Two proximity switches mark the ends of a slide's travel, and this part carries them on the slide's left flank. Datum: the flank's front end at the slide's underside; y runs back, z up, x out from the flank.

The flank has M4 threads at y = 60 and 270, z = 23, in a wall 10 thick. The switches are 14 thick, with two M3 screws 14 apart; they centre at y = 16 and 334. They sense upward, from a face 21 above their screws. A steel flag passes over them with its underside at z = 59, covering x = 3 to 30, and the switches work with a 2 mm gap. Their cables need two P-clips with M3 screws. A greasing hole at y = 392, z = 30 must stay free, and nothing may rise above z = 50 except the switches. Loads are negligible. 20 a year.

Accuracy of position matters here, not strength, so the part is a length of 15 x 40 aluminium flat bar, sawn to 350 and drilled and tapped from one face.

The height of the switch threads follows from the flag: 59 less the 2 mm gap less 21 gives z = 36. Along the bar they lie at y = 9, 23, 327 and 341. A length of 350 takes in the last one and ends well before the greasing hole at 392.

With 15 mm of bar, the 14 mm switches occupy x = 15 to 29, all under the flag. The thickness also lets the two M4 heads sink 7.5 mm into the outer face, and gives the M3 threads full depth right through. The clips' threads sit lower, at z = 20, so the cables run beneath the switches. The top edge is at z = 46.

The model, in OpenSCAD:

```openscad
// Sensor rail. Its origin is on the slide's left flank, at the front of the underside.
// Here x runs into the slide, against the brief's, so the bar lies at x = -15 to 0.

$fn = 96;
eps = 0.01;

CLEAR = 4.5;      // M4
COUNTERBORE = 8;  // M4

SLIDE_Y = 94;
SLIDE_H = 46;
TRAVEL = [-50, 250];
SENSOR_RAIL = [15, 350, 40];
SENSOR_RAIL_SCREWS = [60, 270];
FLAG_Y = 169;
FLAG_W = 18;
SENSOR_Y = [for (end = TRAVEL) FLAG_Y + end + sign(end) * FLAG_W / 2];  // the flag's edge trips each at its end of the travel
SENSOR_SCREWS = row(2, 14);
SENSOR_SCREW_H = 36;
SENSOR_CLIPS = grid([100, 235], [20]);

thick = SENSOR_RAIL[0];
length = SENSOR_RAIL[1];
height = SENSOR_RAIL[2];
sensors = [for (middle = SENSOR_Y, y = SENSOR_SCREWS) [middle - SLIDE_Y + y, SENSOR_SCREW_H]];

function grid(us, vs) = [for (u = us, v = vs) [u, v]];

function row(count, pitch) = [for (k = [0 : count - 1]) (k - (count - 1) / 2) * pitch];

// Cylinders along x, from x0 to x1, at [y, z] spots.
module holes(d, x0, x1, spots) {
    for (spot = spots)
        translate([x0, spot[0], spot[1]])
            rotate([90, 0, 90])
                cylinder(d = d, h = x1 - x0);
}

difference() {
    translate([-thick, 0, SLIDE_H - height])
        cube([thick, length, height]);
    holes(CLEAR, -thick - eps, eps, grid(SENSOR_RAIL_SCREWS, [SLIDE_H / 2]));
    holes(COUNTERBORE, -thick - eps, -thick / 2, grid(SENSOR_RAIL_SCREWS, [SLIDE_H / 2]));
    holes(3, -thick - eps, eps, concat(sensors, SENSOR_CLIPS));
}
```
